The dirt basket of a pool robot opens at the bottom; this part is that bottom. It swings 90° by hand and carries 30 N of wet dirt when the basket is lifted out. Datum: centre of the basket's lower edge; y toward the hinge, z up, in mm.
- Basket: 270 × 88 outside, corner radius 12, walls 2.2. Suction bends its long walls outward.
- Hinge: 3 mm pins at y 47.5, z 3.5, in basket lugs 4 wide at x ±116.
- Closing: a ledge on the opposite wall, 12 wide, stands out 1.9 with its top at z 16.9.
- Water inlet: a fixed spout, 158.6 × 26.6 at its top, centred at y 4, reaches z 3. Dirt must not run back out.
- A rubber flap, 1.5 thick, covers the inlet at z 24. It is clamped by 2.9 screws at x 0 and ±60, y 26, and should be squeezed by about a sixth.
- Chlorinated water; 10,000 a year.

The catch has to bend each time the basket is emptied, so the gate is moulded in PP, which stands repeated bending. The catch is a strip 24 mm wide and 1.9 mm thick with a window that drops over the basket's ledge; a tab above it takes the finger. It carries about half of the 30 N, through two straps beside the window: 15 / (2 × 4.8 × 1.6) = 1 MPa.

The plate is 2.2 mm thick. Lips outside the basket's long walls, 4 mm high, hold them in against the suction, and a low rim inside centres the gate. The rim's hinge side, with its corners, stands 0.6 mm nearer the middle than an even gap all round would put it, so that the gate swings freely. The lower inner edge of the basket's hinge-side wall lies √(5.7² + 3.5²) = 6.69 mm from the pins' axis, and the rim's top √(6.91² + 0.5²) = 6.93 mm, which clears the wall by 0.24 mm, more than the pins' play of 0.1 mm. With an even gap the rim's top would lie only 6.33 mm from the axis, and overlap the wall by up to 0.36 mm between about 10° and 29° of opening.

A chimney 24 mm high keeps settled dirt out of the inlet. Its foot is 160 × 28 mm, which leaves 0.5 mm round the spout. Three screw bosses stand beside it, each with a collar 1.25 mm high that limits the flap's squeeze to 17%. Two ears with 3.2 mm holes turn on the pins.

The part in build123d (millimetres):

```python
"""Gate. The basket's hinged bottom, with the inlet chimney, a springy catch, and lips that hold the long walls in; collars in the flap's holes limit its squeeze."""

from math import acos, radians, sin, tan
from build123d import *

PILOT_D = 2.8
SMALL_BOSS_D = 6.4
SMALL_PILOT_D = 2.3
PIN_FREE = 3.2
SIDES = (1, -1)
INLET_Y = -98
INLET = (160, 28)
BASKET, BASKET_AT, BASKET_T, BASKET_CORNER = (270, 88, 138), (0, -102, 44), 2.2, 12
GATE_LIP_H = 4
GATE_PIVOT = (47.5, 3.5)
GATE_LUG_X = 116
CHIMNEY_H = 24
GATE_CATCH_Z = 17
GATE_TAB = 13
CHIMNEY_Y = INLET_Y - BASKET_AT[1]
STRIP_SCREWS = [(x, CHIMNEY_Y + 22) for x in (-60, 0, 60)]
COLLAR_D = 4.4
COLLAR_H = 1.25
RIM_BACK = 0.6  # the inner rim's hinge side stands back, to pass the basket's wall as the gate swings


def lean(height, draft=1.0):
    return abs(height) * tan(radians(draft))


def cut(*solids):
    add(list(solids), mode=Mode.SUBTRACT)


def post(d, z0, z1, draft=0.6, at=(0, 0)):
    """A round post or hole along z: d across at z0, narrower at z1 by its draft."""
    plane = Plane((*at, z0), z_dir=(0, 0, 1 if z1 > z0 else -1))
    if not draft:
        return Solid.make_cylinder(d / 2, abs(z1 - z0), plane)
    return Solid.make_cone(d / 2, d / 2 - lean(z1 - z0, draft), abs(z1 - z0), plane)


def pilot(z0, z1, at=(0, 0), d=PILOT_D):
    """The cored hole for a thread-forming screw that enters at z0."""
    return post(d, z0, z1, 0.5, at)


def outline(corners):
    """A closed wire through corners (x, y) or (x, y, radius)."""
    ends = []
    for before, here, after in zip(corners[-1:] + corners[:-1], corners, corners[1:] + corners[:1]):
        p, r = Vector(here[:2]), here[2] if len(here) > 2 else 0
        a, b = (Vector(before[:2]) - p).normalized(), (Vector(after[:2]) - p).normalized()
        half = acos(a.dot(b)) / 2
        ends.append((p + a * (r / tan(half)), p + (a + b).normalized() * (r / sin(half) - r), p + b * (r / tan(half))) if r else (p, None, p))
    edges = []
    for (start, middle, end), following in zip(ends, ends[1:] + ends[:1]):
        if middle is not None:
            edges.append(Edge.make_three_point_arc(start, middle, end))
        if (following[0] - end).length > 1e-6:
            edges.append(Edge.make_line(end, following[0]))
    return Wire(edges)


def rectangle(w, l, r=0, at=(0, 0)):
    return [(at[0] + s * w / 2, at[1] + t * l / 2, r) for s, t in ((1, 1), (-1, 1), (-1, -1), (1, -1))]


def tapered(wire, height, draft):
    """A level outline drawn out along z, narrowing by its draft."""
    face = Face(wire)
    if not draft:
        return Solid.extrude(face, (0, 0, height))
    rising = Solid.extrude_taper(face if face.normal_at().Z > 0 else -face, (0, 0, abs(height)), draft)
    return rising if height > 0 else rising.mirror(Plane.XY.offset(face.center().Z))


def block(w, l, z0, z1, r=0, draft=0.6, at=(0, 0)):
    """A block, rib or pocket along z: w by l at z0, narrower at z1 by its draft (wider, if that is negative)."""
    if draft < 0:
        more = lean(z1 - z0, -draft)
        return block(w + 2 * more, l + 2 * more, z1, z0, r and r + more, -draft, at)
    return tapered(Pos(0, 0, z0) * outline(rectangle(w, l, r, at)), z1 - z0, draft)


def across(corners, x0=-250, x1=250):
    """A side profile (y, z) drawn out along x."""
    return Solid.extrude(Face(Plane.YZ.offset(x0) * outline(corners)), (x1 - x0, 0, 0))


def roller(r, y, z, x0=-250, x1=250):
    return Solid.make_cylinder(r, x1 - x0, Plane((x0, y, z), x_dir=(0, 0, -1), z_dir=(1, 0, 0)))


def on_end(t, y, x=0, z=0):
    """A place at the front (t = 1) or rear (-1), with the piece's z pointing outward and its y up."""
    return Location(Plane((x, y, z), x_dir=(-t, 0, 0), z_dir=(0, t, 0)))


GATE_EAR_X = GATE_LUG_X + 4.2


def gate_window():
    return on_end(-1, -BASKET[1] / 2, 0, GATE_CATCH_Z - 2.75) * block(14, 5.5, 0, 4, 0, -2)


(w, l, _), t, (y, z) = BASKET, BASKET_T, GATE_PIVOT
under, lip, reach = -t - 0.2, 2 * t + 0.8, GATE_LUG_X - 6
with BuildPart() as gate:
    add(block(w, l, under, -0.2, BASKET_CORNER, 0))
    deep, middle = l - lip - RIM_BACK, (0, -RIM_BACK / 2)
    add(block(w - lip, deep, -1, 3, BASKET_CORNER - 2.5, 3, middle) - block(w - lip - 3.6, deep - 3.6, -1, 3, BASKET_CORNER - 4.3, -1, middle))
    for x0, x1, s in ((-reach, reach, 1), (-reach, -14, -1), (14, reach, -1)):
        add(across([(s * u, v) for u, v in ((l / 2 - 1, under), (l / 2 + 2.3, under), (l / 2 + 2.1, GATE_LIP_H), (l / 2 + 0.9, GATE_LIP_H), (l / 2 + 0.3, GATE_LIP_H - 1.2),
                                             (l / 2 + 0.25, -0.2), (l / 2 - 1, -0.2))]) & block(x1 - x0, 2 * l, under, GATE_LIP_H, 0, 1, ((x0 + x1) / 2, 0)))
    add(block(INLET[0] + 4.4, INLET[1] + 4.4, under, CHIMNEY_H, 7.2, 2, (0, CHIMNEY_Y)))
    cut(block(*INLET, under, CHIMNEY_H, 5, 2, (0, CHIMNEY_Y)))
    with Locations(*STRIP_SCREWS):
        add([post(SMALL_BOSS_D + 0.3, -1, CHIMNEY_H), post(COLLAR_D, CHIMNEY_H, CHIMNEY_H + COLLAR_H, 0)])
        cut(pilot(CHIMNEY_H + COLLAR_H, CHIMNEY_H - 9, d=SMALL_PILOT_D), post(3.6, under, CHIMNEY_H - 11))
    for s in SIDES:
        ear = across([(l / 2 - 2, under), (y + 5.9, under), (y + 5.8, z - 1), (y + 3.2, z + 3.2, 3), (y - 3.2, z + 3.2, 3), (y - 3.3, -0.2), (l / 2 - 2, -0.2)])
        add(ear & block(4, 140, under, 12, 0, 1, (s * GATE_EAR_X, 0)))
    cut(*[roller(PIN_FREE / 2, y, z, s * GATE_EAR_X - 3, s * GATE_EAR_X + 3) for s in SIDES])
    add([block(24, 4, under, -0.2, 0, 0, (0, -l / 2)), block(24, 1.9, under, GATE_CATCH_Z + GATE_TAB, 0, 0.55, (0, -l / 2 - 1.25))])
    cut(gate_window())

result = gate.part
```
